The chest frame of our animatronic bust has a front and a back plate, each 4 mm thick, with 85 mm between their inner faces. Decks join them at top and bottom, and this piece ties them halfway.

Each plate has two 4.5 mm holes on the centre line, 40 mm apart, for M4 × 12 cap screws from outside. Measured from the lower pair, the waist spindle ends 21 mm below, and the underside of the head's lead passes 63 mm above; keep between them. The front plate has windows either side, leaving a strip 24 mm wide.

Assume that someone lifts the whole figure, 100 N, by one plate. It is dry, indoors and hidden. Quantity: 3 a year.

Strength hardly matters here; getting a thread into an edge does. A sheet as thin as the frame plates, 4 mm, could not take an M4 in its edge. At 8 mm there are 2 mm of metal on each side of the thread.

So the piece is a flat 85 × 60 mm plate, laser-cut from 6061 aluminium, standing on edge between the two plates. Each end has two M4 threads 10 mm deep, drilled in a jig so that both ends line up. It reaches 10 mm beyond each pair of screws, which keeps it 11 mm above the spindle and 13 mm below the lead.

A 36 mm hole in the middle saves 22 g. That leaves a strip 12 × 8 mm above it and another below. The lift acts across the piece and bends it. If it carried all 100 N alone, each strip would take 50 N on a lever of 18 mm at most: 50 × 18 ÷ (8 × 12² ÷ 6) = 4.7 MPa. The 42.5 mm from a frame plate to the middle of the hole add a pull in one strip and a push in the other, 48 mm apart: 100 × 42.5 ÷ 48 ÷ 96 = 0.9 MPa. Together that is about 6 MPa, where 6061-T6 yields at some 240.

The part in CadQuery (millimetres):

```python
"""Middle plate, placed as in the figure: the front is at -y, and the lower pair of screws lies at z = 394."""

import cadquery as cq

FRONT_Y = -45
BACK_Y = 40
WEB_Z, WEB_T, WEB_SCREWS = (384, 444), 8, (394, 434)
PITCH = {2: 0.4, 3: 0.5, 4: 0.7, 5: 0.8, 6: 1.0}  # ISO metric coarse
MID_Y, MID_Z = (FRONT_Y + BACK_Y) / 2, sum(WEB_Z) / 2


def tapped_hole(d, depth):
    """A blind tapped hole along +y from the origin; it is drilled three pitches deeper than its thread."""
    core, drilled = d - PITCH[d], depth + 3 * PITCH[d]
    return (
        cq.Workplane("XY")
        .polyline([
            (0, 0),
            (d / 2, 0),
            (d / 2, depth),
            (core / 2, depth),
            (core / 2, drilled),
            (0, drilled + 0.3 * core),
        ])
        .close()
        .revolve(360, (0, 0), (0, 1))
    )


plate = (
    cq.Workplane("XY", origin=(0, MID_Y, MID_Z))
    .box(WEB_T, BACK_Y - FRONT_Y, WEB_Z[1] - WEB_Z[0])
    .edges("|X")
    .fillet(2)
    .faces(">X")
    .workplane(centerOption="CenterOfMass")
    .hole(36)
)

for z in WEB_SCREWS:
    front = tapped_hole(4, 10).translate((0, FRONT_Y, z))
    back = front.mirror("XZ", (0, MID_Y, 0))
    plate = plate.cut(front).cut(back)

result = plate
```
